A conductive rubber ring seals the nose of a transceiver cage to the back of a host's front panel, and this part is the wall that the ring is squeezed against. The nose is 19.15 mm wide and 25.2 high, in 0.25 sheet; the ring is 23.15 x 29.2 outside at its back face, which sits 3.3 behind the mouth, and it is squeezed from 3.2 to 2.55 thick, with the panel moving ±0.25 about that. The part slides on from the front and must conduct to the cage all round; the board's edge begins 6 behind the mouth, with its top 0.25 below the cage's underside, and the room across is 27 mm. We need 300,000 a year.

The ring pushes back all the way round, so the flange needs support close to its corners as well as at mid-side. It is a frame of 0.25 mm nickel silver, 24.15 x 31.0 mm outside, stamped in a progressive die with an opening 0.05 mm larger than the nose on each side.

A foot on each side lies on the cage and stops only 2.2 mm short of each corner. Laser spots through the feet fix the flange and make the earth joint. The feet's ends flare out by 0.2 mm to lead the flange on. They finish 5.3 mm behind the mouth, so the lower one stays ahead of the board.

Four tabs, 5.4 mm wide, turn forward at the rim to guard the ring. They end 1.8 mm behind the mouth, about 1.1 mm short of the panel, so the panel cannot touch them within its ±0.25 mm.

The part in FreeCAD (millimetres):

```python
"""Gasket flange."""

from math import cos, tan

import FreeCAD as App
import Part
from FreeCAD import Vector

PORT_W = 18.65
PORT_H = 8.8
T, R = 0.25, 0.25  # sheet, inside radius
BEND = R + T
PLAY = 0.05
SLIT = 0.3
ROOT = 1  # flat length by which a tab runs into its sheet
PORT_PITCH = 15.9
W, H = PORT_W + 2 * T, PORT_PITCH + PORT_H + 2 * T
MID_Z = H / 2
FLANGE_X, FLANGE_SIDE, FLANGE_TOP, GRIP_W, GRIP_L = -3.3, 2.5, 2.9, 5.4, 1.6
FOOT_L, FOOT_CORNER, FLARE_L, FLARE_H = 1.3, 2.2, 0.6, 0.2  # feet back the flange up to its corners, and lead it on


def centred_box(length, width, height, centre):
    return Part.makeBox(length, width, height, centre - Vector(length, width, height) / 2)


def bent(plane, points, width, t=T, r=R):
    """A strip of sheet, bent along a mid-line in the plane, and width wide about the plane."""
    edges = []
    there = [Vector(px, py, -width / 2) for px, py in points]
    for path in (there, there[::-1]):  # up one side and back down the other
        ways = [(b - a).normalize() for a, b in zip(path, path[1:])]
        half = [Vector(-way.y, way.x, 0) * (t / 2) for way in ways]
        at = path[0] + half[0]
        edges.append(Part.LineSegment(path[0] - half[0], at).toShape())
        for k, (before, after) in enumerate(zip(ways, ways[1:])):
            angle = before.getAngle(after)
            setback = (r + t / 2) * tan(angle / 2)
            start = path[k + 1] - before * setback + half[k]
            end = path[k + 1] + after * setback + half[k + 1]
            inward = (after - before).normalize()
            centre = path[k + 1] + inward * ((r + t / 2) / cos(angle / 2))
            middle = centre - inward * (start - centre).Length
            edges.append(Part.LineSegment(at, start).toShape())
            edges.append(Part.Arc(start, middle, end).toShape())
            at = end
        edges.append(Part.LineSegment(at, path[-1] + half[-1]).toShape())
    strip = Part.Face(Part.Wire(edges)).extrude(Vector(0, 0, width))
    strip.Placement = plane
    return strip


x = FLANGE_X - T / 2
middle_of_sheet = Vector(x, 0, MID_Z)
flange = centred_box(T, W + 2 * FLANGE_SIDE, H + 2 * FLANGE_TOP, middle_of_sheet)
corners = [edge for edge in flange.Edges if abs(edge.tangentAt(edge.FirstParameter).x) > 0.99]
flange = flange.makeFillet(BEND, corners)
flange = flange.cut(centred_box(2 * T, W + 2 * PLAY, H + 2 * PLAY, middle_of_sheet))

for k, (across, along, rim) in enumerate([(W, H, FLANGE_SIDE), (H, W, FLANGE_TOP)] * 2):
    plane = App.Placement(Vector(0, 0, MID_Z), App.Rotation(Vector(1, 0, 0), 90 * k))
    inner, outer, foot = (across + T) / 2, (across - T) / 2 + rim, along - 2 * FOOT_CORNER
    for middle, width in ((inner, foot), (outer, GRIP_W)):  # reliefs
        relief = centred_box(T, 2 * BEND + T, width + 2 * SLIT, Vector(x, middle, 0))
        relief.Placement = plane
        flange = flange.cut(relief)
    flange = flange.fuse(
        bent(plane, [(x - FOOT_L - FLARE_L, inner + FLARE_H), (x - FOOT_L, inner), (x, inner), (x, inner + ROOT)], foot)
    )  # lies on the cage
    flange = flange.fuse(bent(plane, [(x, outer - ROOT), (x, outer), (x + GRIP_L, outer)], GRIP_W))  # guards the gasket

result = flange.removeSplitter()
Part.show(result)
```
